The fixed body of an indexing table, joining bearing, gears and motor block to the machine. Heights from the machine's seat, x and y from the table axis, in mm.
- Seat: 85 wide; four M6 bolts, 70 square; 5 mm dowels at (39,-29), (-39,29).
- Bearing's fixed ring: 46.97 foot at height 6.5; six M3 threads on a 40 circle from 90°; 3 mm pin at (20,0).
- Gear: 74.7 across, bore 53, heights 3.5 to 10.5. Pinion: 16.1 across at (0,-44), up to 11.
- Seal: 80 across, heights 17 to 22.
- Motor block: 60 square; 27 nut, 2 high, at (0,-44); tenon 39.96 wide, 6 high, y -62 to -42, slid 1.5 back or 0.5 forward to set backlash; M4 screws, 6.5 in, at (±16,-68.5), (±24.5,-36).
- Home switch: M2.5 screws at (±7,-48.5), height 22, where the table's flag passes at height 25; or in the back face at (±9.5,42.5), height 12.
- Cables: 25 mm bundle on the axis.

1,100 N sideways at height 32.2. 1,200 a year.

Bearing, gear, seal and motor block all need true seats in one body. I mill it from 6061-T6 plate and anodise it black with the seats masked; at 1,200 a year a casting tool pays back slowly.

The flange is 11 mm thick. The gear case above is a 91 mm round, cut flat at the seat's 85 mm. Its chamber is 76 mm, 0.6 mm clear of the gear all round, with 0.5 mm under it. A 51.6 mm boss inside the gear's bore centres the bearing's foot.

The M3 screws enter from below, their heads in pockets beside the 33 mm bore, with 2.5 mm of metal under each. The side load makes 1,100 × 0.0257 = 28 N·m there, or 470 N on the worst screw.

A 40 mm wide pocket guides the tenon. An M4 set screw through the tongue's end pushes it into mesh. At the full 0.5 mm forward the turning nut reaches 13.5 + 0.5 = 14 mm from the centre of the throat round it, so in a 28 mm throat it would touch the body. The throat is 29 mm, which leaves 0.5 mm. The underside is relieved by 0.5 mm, so that the body rests on its corners.

CAD program (CadQuery, mm):

```python
"""Housing. Origin: the table axis at the mounting face."""

import math
import cadquery as cq

OFFSET = 44  # between table axis and input axis
BORE = 33
EDGE = 0.3  # edge break
MOUTH = 0.2  # chamfer of small holes
PITCH = {2.5: 0.45, 3: 0.5, 4: 0.7}
CORE = {2.5: 2.05, 3: 2.5, 4: 3.3}
CLEARANCE = {2.5: 2.9, 3: 3.4, 4: 4.5}
DRILL_POINT = 140
RUN_OUT = 1.75  # pitches of core hole under a blind thread
PIN_D, PIN_TIGHT = 3, 0.02  # ISO 2338, pressed into reamed holes
CLOCK_PIN_L = 8
HUB_PIN_AT = (20, 0)
FRAME = 85
CORNER_R = 5
FLANGE_H = 11
CASE_D, CASE_H = 91, 22
LOBE_D, LOBE_Y, LOBE_BLEND = 26, -47, 8
DECK_EDGE_D = CASE_D + 5  # the chamfer of the flange runs out here, short of the gear case
BOLT_SQUARE, BOLT_D, BOLT_ROOM_D = 70, 6.5, 12
DOWEL_D = 5  # H7, in the base
BASE_DOWELS = [(39, -29), (-39, 29)]
PAD, PAD_R, PAD_H = 20, 5, 0.5
SENSOR_M = 2.5
LOBE_HOLES, LOBE_THREAD = [(-7, -48.5), (7, -48.5)], 4  # for countersunk or pan-head screws: the flag passes 3 above the lobe
END_HOLES_X, END_HOLES_H, END_THREAD = (-9.5, 9.5), 12, 3.5
CHAMBER_D, FLOOR_H = 76, 3  # room for the wheel
BOSS_D, BOSS_H = 51.6, 8.5  # carries the hub
HUB_SEAT_H = 6.5
PINION_ROOM_D, PINION_ROOM_H = 20, 13
HUB_SCREW_M = 3
HUB_SCREWS = 6
HUB_SCREW_PCD = 40
HUB_HEAD_W, HUB_HEAD_H = 6.2, 4  # the heads' pockets, open to the bore
SET_SCREW_M = 4
SET_SCREW_H = 3.5
BLOCK = 60
TENON_W = 40
TENON_BACK = -18
TENON_FRONT = 2
TENON_H = 6
MESH_TRAVEL = 1.5
MESH_SPARE = 0.3
MESH_CLOSE = 0.5  # the motor block can slide so much further into mesh, for what is ground off the gears' teeth and for the pieces' tolerances
POCKET_BACK, POCKET_FRONT, POCKET_H, POCKET_R = TENON_BACK - MESH_TRAVEL - MESH_SPARE, TENON_FRONT + MESH_CLOSE, TENON_H + 0.5, 4
THROAT_D = 29  # round the lock nut, 0.5 clear of it with the motor block fully forward
STACK_SCREW_M = 4
STACK_THREAD = 7.7
BLOCK_SCREWS = [(-16, -24.5), (16, -24.5), (-24.5, 8), (24.5, 8)]
HUB_FOOT_D = 47
OUTER_SEAL_D, SEAL_W = 80, 5


def on_tongue(points):
    """Points about the input axis, as the housing sees them."""
    return [(x, y - OFFSET) for x, y in points]


def point_length(d):
    return d / 2 / math.tan(math.radians(DRILL_POINT / 2))


def hole_shape(*steps, mouth=EDGE, point=True):
    """A hole from z = 0 down, in steps of (diameter, depth), with a chamfered mouth and the drill's point."""
    first, last = steps[0], steps[-1]
    outline, top = [(0, 0), (first[0] / 2 + mouth, 0)], mouth
    for d, depth in steps:
        outline += [(d / 2, -top), (d / 2, -depth)]
        top = depth
    outline.append((0, -last[1] - point * point_length(last[0])))
    return cq.Workplane("XZ").polyline(outline).close().revolve(360, (0, 0, 0), (0, 1, 0))


def tapped(m, depth):
    return hole_shape((m, depth), (CORE[m], depth + RUN_OUT * PITCH[m]), mouth=MOUTH)


def pin_seat():
    """Reamed as deep as half a clocking pin, which stops on the step."""
    return hole_shape((PIN_D - PIN_TIGHT, CLOCK_PIN_L / 2), (PIN_D - 0.2, CLOCK_PIN_L / 2 + 0.6))


def through(d, depth):
    return hole_shape((d, depth), point=False)


def placed(hole, points, outward=(0, 0, 1)):
    """The hole at each of the points, with its mouth facing outward."""
    places = [cq.Location(cq.Plane(p, (1, 0, 0), outward)) for p in points]
    return cq.Workplane(obj=cq.Compound.makeCompound([hole.val().moved(place) for place in places]))


def flange_body():
    return (
        cq.Workplane("XY")
        .box(FRAME, FRAME, FLANGE_H, centered=(True, True, False))
        .union(cq.Workplane("XY", origin=(0, -OFFSET, 0)).box(BLOCK, BLOCK, FLANGE_H, centered=(True, True, False)))
        .edges("|Z")
        .fillet(CORNER_R)
    )


def case_body():
    lobe = (
        cq.Workplane("XY", origin=(0, LOBE_Y, 0))
        .transformed(rotate=(0, 0, 90))
        .circle(LOBE_D / 2)
        .extrude(CASE_H)
    )
    bolt_room = (
        cq.Workplane("XY")
        .polarArray(BOLT_SQUARE / math.sqrt(2), 45, 360, 4)
        .circle(BOLT_ROOM_D / 2)
        .extrude(CASE_H)
    )
    return (
        cq.Workplane("XY")
        .circle(CASE_D / 2)
        .extrude(CASE_H)
        .intersect(
            cq.Workplane("XY", origin=(0, -FRAME / 2, 0)).box(FRAME, 2 * FRAME, CASE_H, centered=(True, True, False))
        )
        .union(lobe)
        .edges("|Z")
        .edges("<Y")
        .fillet(LOBE_BLEND)
        .cut(bolt_room)
    )


def relief():
    """The underside between the two corner pads and the tongue's pad."""
    pads = (
        cq.Workplane("XY")
        .pushPoints([(-FRAME / 2, FRAME / 2), (FRAME / 2, FRAME / 2)])
        .rect(2 * PAD, 2 * PAD)
        .extrude(PAD_H)
        .edges("|Z")
        .fillet(PAD_R)
    )
    return (
        cq.Workplane("XY", origin=(0, PAD - FRAME / 2, 0))
        .box(FRAME + PAD, FRAME - PAD / 2, PAD_H, centered=(True, False, False))
        .cut(pads)
    )


def pocket():
    return (
        cq.Workplane("XY", origin=(0, POCKET_BACK - OFFSET, 0))
        .box(TENON_W, POCKET_FRONT - POCKET_BACK, POCKET_H, centered=(True, False, False))
        .edges("|Z")
        .fillet(POCKET_R)
        .union(cq.Workplane("XY", origin=(0, -OFFSET, 0)).circle(THROAT_D / 2).extrude(POCKET_H))
    )


BOLT_POINTS = [(x * BOLT_SQUARE / 2, y * BOLT_SQUARE / 2) for x, y in ((-1, -1), (1, -1), (1, 1), (-1, 1))]
TONGUE_END = -OFFSET - BLOCK / 2
DOWN = (0, 0, -1)

flange = flange_body()
deck = flange.intersect(cq.Workplane("XY", origin=(0, 0, FLANGE_H - EDGE)).circle(DECK_EDGE_D / 2).extrude(EDGE))
housing = (
    flange.faces(">Z")
    .edges()
    .chamfer(EDGE)
    .union(deck)
    .union(case_body())
    .faces(">Z or <Z")
    .edges()
    .chamfer(EDGE)
    .cut(relief())
)

# seal seat, wheel chamber, hub seat and bore
room = (
    cq.Workplane("XZ")
    .polyline(
        [
            (0, 0),
            (BORE / 2, 0),
            (BORE / 2, HUB_SEAT_H),
            (HUB_FOOT_D / 2, HUB_SEAT_H),
            (HUB_FOOT_D / 2, BOSS_H),
            (BOSS_D / 2, BOSS_H),
            (BOSS_D / 2, FLOOR_H),
            (CHAMBER_D / 2, FLOOR_H),
            (CHAMBER_D / 2, CASE_H - SEAL_W),
            (OUTER_SEAL_D / 2, CASE_H - SEAL_W),
            (OUTER_SEAL_D / 2, CASE_H),
            (0, CASE_H),
        ]
    )
    .close()
    .revolve(360, (0, 0, 0), (0, 1, 0))
)
housing = housing.cut(room)
for d, z in ((OUTER_SEAL_D, CASE_H), (HUB_FOOT_D, BOSS_H)):
    housing = housing.cut(placed(through(d, 2 * EDGE), [(0, 0, z)]))
housing = housing.cut(placed(through(BORE, 2 * EDGE), [(0, 0, PAD_H)], DOWN))
housing = housing.cut(placed(pin_seat(), [(*HUB_PIN_AT, HUB_SEAT_H)]))

# from below: the tenon's pocket, the pinion's room, the block's and the hub's screws
housing = housing.cut(pocket())
pocket_mouth = housing.faces("<Z").faces("<Y").val().innerWires()[0]
housing = housing.newObject(pocket_mouth.Edges()).chamfer(EDGE)
housing = housing.cut(cq.Workplane("XY", origin=(0, -OFFSET, 0)).circle(PINION_ROOM_D / 2).extrude(PINION_ROOM_H))
housing = housing.cut(placed(tapped(STACK_SCREW_M, STACK_THREAD), [(*p, 0) for p in on_tongue(BLOCK_SCREWS)], DOWN))
housing = housing.cut(
    cq.Workplane("XY")
    .polarArray(HUB_SCREW_PCD * 3 / 8, 90, 360, HUB_SCREWS)
    .slot2D(HUB_SCREW_PCD / 4 + HUB_HEAD_W, HUB_HEAD_W)
    .extrude(HUB_HEAD_H)
)
housing = housing.cut(
    cq.Workplane("XY")
    .polarArray(HUB_SCREW_PCD / 2, 90, 360, HUB_SCREWS)
    .circle(CLEARANCE[HUB_SCREW_M] / 2)
    .extrude(HUB_SEAT_H)
)

# to the machine: four bolts and two dowels
housing = housing.cut(placed(through(BOLT_D, FLANGE_H), [(*p, FLANGE_H) for p in BOLT_POINTS]))
housing = housing.cut(
    placed(hole_shape((DOWEL_D, FLANGE_H), mouth=MOUTH, point=False), [(*p, FLANGE_H) for p in BASE_DOWELS])
)

# two seats for a home switch, and the set screw that closes the mesh
housing = housing.cut(placed(tapped(SENSOR_M, LOBE_THREAD), [(*p, CASE_H) for p in LOBE_HOLES]))
housing = housing.cut(
    placed(tapped(SENSOR_M, END_THREAD), [(x, FRAME / 2, END_HOLES_H) for x in END_HOLES_X], (0, 1, 0))
)
housing = housing.cut(
    placed(
        hole_shape((SET_SCREW_M, BLOCK / 2 + POCKET_BACK + 1), mouth=MOUTH, point=False),
        [(0, TONGUE_END, SET_SCREW_H)],
        (0, -1, 0),
    )
)

result = housing
```
